- A side wall for the stack of steel plates that quenches the arc in a switch pole. Two of them hold four plates, so that the stack can be handled as one unit at the bench.
- Datum: the middle of the stack.
- Plates: 1 mm thick, at 3.5 mm pitch, so at ±1.75 and ±5.25 mm. Each has a tab 6 mm wide and 1 mm long on this side, centred across the cheek. The tabs must hold by their own grip.
- Housing: a flat recess of 15.2 mm (along the tabs' width) by 16.2 mm, 1 mm deep.
- It faces arcs of 250 A at 400 V a few millimetres away, and must not become a conducting path between the plates.
- 19,200 a year.

The cheek stands beside an arc and touches all four plates, so it must insulate even after its surface has been scorched. Vulcanised fibre does that: in an arc it gives off gas that helps to cool it, and it leaves little conducting char. It is also tough enough to grip a pressed-in tab without splitting.

The sheet is 1 mm thick, so the cheek fills its recess and the 1 mm tabs end flush with its back. At 15 x 16 mm it drops in with 0.1 mm a side. The corners are rounded to 5 mm.

Four slots of 5.92 x 0.92 mm take tabs of 6 x 1 mm, which is 0.08 mm tight both ways, so the stack holds together until the housing closes round it. Between slots 2.6 mm of fibre remain. Slots that narrow can't be cut with a steel-rule die. A laser would char the slots' walls and the rim, to which the plates reach, and so lay carbon between them. The piece is therefore blanked and pierced with a hardened punch and die, which leaves clean fibre.

CAD program (build123d, mm):

```python
"""Chute cheek. The origin is on the face toward the plates, 14 mm to the side of the stack's middle; y runs from plate to plate."""

from build123d import *

CHUTE_PLATES = 4
CHUTE_PITCH = 3.5
CHUTE_TAB = 6
CHEEK = (15, 16)


def rectangles(width, height, at=((0, 0),), radius=0, turn=0):
    with BuildSketch(mode=Mode.PRIVATE) as sketch, Locations(*at):
        RectangleRounded(width, height, radius, turn) if radius else Rectangle(width, height, turn)
    return sketch.sketch


def pad(sketch, start, end, on=Plane.XY, taper=0, mode=Mode.ADD):
    """Extrudes a sketch on a plane, from one height over it to another; taper narrows it on the way."""
    way = on.z_dir if end > start else -on.z_dir
    faces = [on.offset(start) * face for face in sketch.faces()]
    extrude([f if f.normal_at().dot(way) > 0 else -f for f in faces], abs(end - start), taper=taper, mode=mode)


def pocket(sketch, start, end, on=Plane.XY, taper=0):
    pad(sketch, start, end, on, taper, Mode.SUBTRACT)


CHUTE_ROWS = [CHUTE_PITCH * (k - (CHUTE_PLATES - 1) / 2) for k in range(CHUTE_PLATES)]

with BuildPart() as cheek:
    pad(rectangles(*CHEEK, radius=5), 0, 1)
    pocket(rectangles(CHUTE_TAB - 0.08, 0.92, [(0, y) for y in CHUTE_ROWS]), 0, 1)

result = cheek.part
```
